The control surface of a drone's wing hangs on four pin hinges, and the wing needs a closing spar ahead of it to hold them. Along the hinge line, from the surface's inboard end, the hinges stand at 60, 116, 320 and 520 mm, each with a 3 mm round shank whose fixed part is 6 mm long and begins 1.5 mm ahead of the line; the surface is 546 mm long, and the wing skins leave 7 to 8 mm between them. A stalled servo pulls or pushes fore and aft with 73 N at 88 mm, midway between the first two hinges, and at two per aircraft the shop makes 300 a year.

The servo's force decides this part. The two hinges beside it take about 37 N each, along their shanks, so the bond in the hole has to hold it. A 3 mm shank glued over 6 mm has 57 mm² of surface and sees 0.65 MPa. That sets the web's thickness at 6 mm, the full length of the shank.

Plywood suits it: light, easy to bond to skins and hinges, and laser-cut in one strip 547 mm long that follows the narrow gap between the skins.

The laser does not cut the hinge holes. Four hinges bind if they are out of line, so the 3.1 mm holes are drilled in a jig that also serves the moving surface, and both sets match. The 0.1 mm of play in each hole is filled by adhesive.

The model, in build123d:

```python
"""Rear web. Closes the wing ahead of the elevon, and takes its hinges.

The left wing's web, drawn flat as it is cut: x runs along the hinge line from the elevon's inboard end, y is up,
and z points forward from the aft face, which stands 1.5 mm ahead of that line.
"""

import functools
from build123d import *

GLUE = 0.15
SEAM = 0.1
PLY = 3
SIDES = (1, -1)                        # left and right, or upper and lower
ROOT_X, ROOT_LE, ROOT_CHORD = 185, -116, 235
TIP_X, TIP_LE, TIP_CHORD = 1143, 190, 118
CHORD_STEPS = (0, 0, 5, 15, 30, 47, 64, 79, 90, 97, 100)
FOIL = {1: (1.1, 3.0, 4.6, 5.4, 4.8, 3.5, 1.8, 0.5, 0.1), -1: (1.1, 2.4, 3.2, 3.5, 3.4, 2.9, 2.4, 1.7, 0.6)}
POD_ROWS = [
    (0, -364, 274, 15, (-8, 9, 34, 54, 55, 49, 35, 24, 33), (23, 38, 56, 65, 64, 59, 44, 23, 33)),
    (16, -358, 268, 15, (-8, 10, 34, 53, 55, 49, 36, 23, 31), (23, 38, 56, 65, 64, 58, 45, 23, 31)),
    (32, -341, 231, 15, (-7, 10, 33, 51, 52, 48, 37, 21, 16), (23, 37, 54, 63, 62, 57, 47, 25, 16)),
    (48, -314, 203, 14, (-5, 12, 33, 48, 48, 45, 34, 18, 7), (22, 36, 52, 58, 58, 55, 45, 22, 6)),
    (62, -278, 185, 11, (-2, 15, 33, 43, 42, 39, 25, 11, 4), (21, 36, 49, 53, 53, 50, 35, 12, 3)),
    (75, -235, 170, 8, (-1, 14, 28, 34, 34, 29, 15, 6, 2), (16, 30, 40, 42, 42, 37, 20, 6, 2)),
    (90, -191, 154, 4, (0, 9, 20, 25, 24, 18, 9, 4, 1), (9, 16, 23, 26, 26, 20, 9, 4, 1)),
    (108, -161, 138, 2, (2, 8, 15, 17, 16, 11, 6, 3, 1), (5, 9, 13, 14, 14, 11, 6, 3, 1)),
    (132, -137, 121, 0, (3, 7, 12, 13, 12, 9, 5, 2, 1), (3, 6, 8, 9, 9, 7, 5, 3, 1))]
BLEND_END = (166, -122, 238)  # x, leading edge and chord where the blend has become the wing's section
RIB_AT = -5
ELEVON_FROM = 581
ELEVON_LENGTH = 546
ELEVON_CHORD = 38
HINGE_GAP, HINGES, WEB = 3, (60, 116, 320, 520), 6    # a hinge to each side of the horn
HINGE_D = 3


def fair(points, t):
    """The point at t (0 to 1) on the cubic B-spline over these control points."""
    n = len(points)
    knots = [min(max((i - 3) / (n - 3), 0), 1) for i in range(n + 4)]
    k = min(max(int(t * (n - 3)), 0), n - 4)
    run = list(points[k:k + 4])
    for r in (1, 2, 3):
        for j in range(3, r - 1, -1):
            a = (t - knots[j + k]) / (knots[j + k + 4 - r] - knots[j + k])
            run[j] = tuple(p + (q - p) * a for p, q in zip(run[j - 1], run[j]))
    return run[3]


def row(x, le, te, droop, heights, side):
    """Control points of the upper or lower half of the section at x."""
    return [(x, le + (te - le) * s / 100, z + side * SEAM) for s, z in zip(CHORD_STEPS, (-droop, *(side * h for h in heights), 0))]


def foil_row(x, le, chord, side):
    return row(x, le, le + chord, 0, [h * chord / 100 for h in FOIL[side]], side)


@functools.cache
def pod(u, side):
    """The pod's section at u, which runs from the right wing root (0) to the left one (1)."""
    half = [row(*r[:4], r[4 + (side < 0)], side) for r in POD_ROWS] + [foil_row(*BLEND_END, side), foil_row(ROOT_X, ROOT_LE, ROOT_CHORD, side)]
    return [fair(column, u) for column in zip(*([[(-x, y, z) for x, y, z in r] for r in half[:0:-1]] + half))]


def wing(u, side):
    """The left wing's section at u, from the root (0) to the tip (1)."""
    return foil_row(ROOT_X + (TIP_X - ROOT_X) * u, ROOT_LE + (TIP_LE - ROOT_LE) * u, ROOT_CHORD + (TIP_CHORD - ROOT_CHORD) * u, side)


def span_part(x):
    return (x - ROOT_X) / (TIP_X - ROOT_X)


def on_chord(x, part):
    """The point of the wing's plane at x that lies at this part of the chord."""
    edge = wing(span_part(x), 1)
    return Vector(x, edge[0][1] + (edge[-1][1] - edge[0][1]) * part, 0)


def on_skin(lines, u, v, side, out):
    """A point that lies `out` outside the skin's inner face; v runs from the leading edge (0) to the trailing edge (1)."""
    at = lambda u, v: Vector(fair(lines(u, side), v))
    normal = (at(u + 1e-4, v) - at(u - 1e-4, v)).cross(at(u, v + 1e-4) - at(u, v - 1e-4)) * side
    flat = lines is wing or not 0 < u < 1
    return at(u, v) + Vector(0 if flat else normal.X, normal.Y, normal.Z).normalized() * out


def curve(lines, u, side, out, first=0.0, last=1.0):
    at = lambda k: on_skin(lines, u, first + (last - first) * k / 24, side, out)
    return Edge.make_spline([at(k) for k in range(25)], [(at(k + 0.01) - at(k - 0.01)) * 50 for k in (0, 24)], parameters=list(range(25)), scale=False)


def stations(lines):
    if lines is wing:
        return [span_part(ROOT_X + 0.3 + (TIP_X - ROOT_X - 0.6) * k / 24) for k in range(25)]
    half = [k / 36 for k in (0, 0.25, 0.6, 1, 1.5, *range(2, 18))]
    return [*half, 0.5, *(1 - u for u in half[::-1])]


def closed(a, b):
    """Two curves that run the same way, joined at both ends."""
    return Wire([a, Edge.make_line(a @ 1, b @ 1), b, Edge.make_line(b @ 0, a @ 0)])


@functools.cache
def room(lines, out=-GLUE, first=0.015, last=0.94):
    """What the two skins enclose, less the bond line: ribs, frames and pads are cut to it."""
    places = stations(pod) if lines is pod else [k / 24 for k in range(25)]
    return Solid.make_loft([closed(*(curve(lines, u, side, out, first, last) for side in SIDES)) for u in places])


def cut_across(lines, plane):
    """The room's outline in this plane, laid flat."""
    return plane.to_local_coords(room(lines).intersect(plane * Face.make_rect(3000, 3000)).faces()[0])


def frame_plane(y):
    return Plane.XZ.offset(-y)


def datum_on(start, end):
    """A frame at start whose x runs to end."""
    run = (end - start).normalized()
    return Location(Plane(start, x_dir=run, z_dir=run.cross(Vector(0, 0, 1).cross(run))))


HINGE = datum_on(on_chord(ELEVON_FROM, 1), on_chord(TIP_X, 1)) * Pos(0, -ELEVON_CHORD)  # x along the elevon's hinge, y aft
WEB_PLANE = Plane(HINGE * Location(frame_plane(-HINGE_GAP / 2)))

with BuildPart() as web:
    with BuildSketch():
        add(cut_across(wing, WEB_PLANE))
        with Locations((RIB_AT + PLY + 0.1, 0)):
            Rectangle(ELEVON_LENGTH + 1, 30, align=(Align.MIN, Align.CENTER), mode=Mode.INTERSECT)
        with Locations(*((x, 0) for x in HINGES)):
            Circle((HINGE_D + 0.1) / 2, mode=Mode.SUBTRACT)
    extrude(amount=WEB)

result = web.part
```
